- One of a pair that carries an electric cylinder on its two side trunnions, so that it can swing a few degrees as it tilts a blade.
- Datum: the trunnion axis.
- Each trunnion is a 10 mm pin and turns in a bought polymer bush, 12 mm outside and 10 mm long with its 1 mm flange.
- The lugs stand on the back of a 12 mm aluminium cross-plate, whose face is 20 mm in front of the axis. The plate may be drilled.
- The cylinder's case fills the space between the lugs, 18 mm to each side of its middle.
- Load on each lug: up to 1.3 kN, mostly pulling it straight off the plate.
- Wet mortar falls nearby.
- Needed: 400 a year, preferably without left and right versions.

Each lug takes 1.3 kN on a short lever, so a flat piece of 10 mm 6061 is enough. It is laser-cut, and the bush's seat is reamed to 12 mm in a jig so that both lugs match. On the 9 mm of plain bush the pressure is 1,300 / (10 x 9) = 14 MPa.

The load pulls the lug off its plate. The foot is therefore 42 mm high, with an M5 thread 14 mm above and below the axis, and each screw takes half of the pull. The threads are 10 mm deep and come in from the foot's face, so the screws pass through the cross-plate from the front.

Beyond the bush 7 mm of metal remains, and the free corners are cut back. The outline is the same above and below the axis, so one lug fits either side.

The model, in build123d:

```python
"""Trunnion lug."""

from math import radians, tan
from build123d import *

UP = (0, 0, 1)
REAR = (1, 0, 0)
FAR = (0, 1, 0)
SIDES = (-1, 1)
ON_BASE = (Align.CENTER, Align.CENTER, Align.MIN)
PITCH = {3: 0.5, 4: 0.7, 5: 0.8, 6: 1, 8: 1.25, 10: 1.5, 12: 1.75, 16: 2}
BRIDGE_X = -102
BRIDGE_T = 12
BRIDGE_BACK = BRIDGE_X + BRIDGE_T / 2
BUSH_D = 12
TILT_X = -76
TRUNNION_T, TRUNNION_SCREW_Z = 10, 14


def at(x, y, z, way=UP, across=None):
    """A place whose z axis points along way."""
    return Location(Plane((x, y, z), x_dir=across or (FAR if way[0] else REAR), z_dir=way))


def outline(*corners, r=2):
    """A closed outline with round corners; a third number is that corner's own radius."""
    face = Face(Wire.make_polygon([corner[:2] for corner in corners]))
    for u, v, *own in corners:
        if radius := own[0] if own else r:
            face = face.fillet_2d(radius, [face.vertices().sort_by_distance((u, v, 0))[0]])
    add(face)


def mirrored(*corners):
    """Corners on the +v side, then their mirror images back along the -v side."""
    return [*corners, *[(u, -v, *own) for u, v, *own in reversed(corners)]]


def holes(spots, way, d, depth):
    with Locations(*[at(*spot, way) for spot in spots]):
        Cylinder(d / 2, depth, align=ON_BASE, mode=Mode.SUBTRACT)


def blind_threads(spots, way, size, depth):
    """Tapped holes; the tap drill goes three pitches further and leaves its point."""
    core, end = (size - PITCH[size]) / 2, depth + 3 * PITCH[size]
    with Locations(*[at(*spot, way) for spot in spots]):
        Cylinder(size / 2, depth, align=ON_BASE, mode=Mode.SUBTRACT)
        Cylinder(core, end, align=ON_BASE, mode=Mode.SUBTRACT)
        with Locations((0, 0, end)):
            Cone(core, 0, core / tan(radians(59)), align=ON_BASE, mode=Mode.SUBTRACT)


back, foot = BRIDGE_BACK - TILT_X, TRUNNION_SCREW_Z + 7
with BuildPart() as lug:
    with BuildSketch(Plane.XZ):
        outline(*mirrored((back, foot, 0), (0, foot, 5), (13, 9, 8)))
    extrude(amount=TRUNNION_T / 2, both=True)
    holes([(0, -TRUNNION_T / 2, 0)], FAR, BUSH_D, TRUNNION_T)
    blind_threads([(back, 0, s * TRUNNION_SCREW_Z) for s in SIDES], REAR, 5, 10)

result = lug.part
```
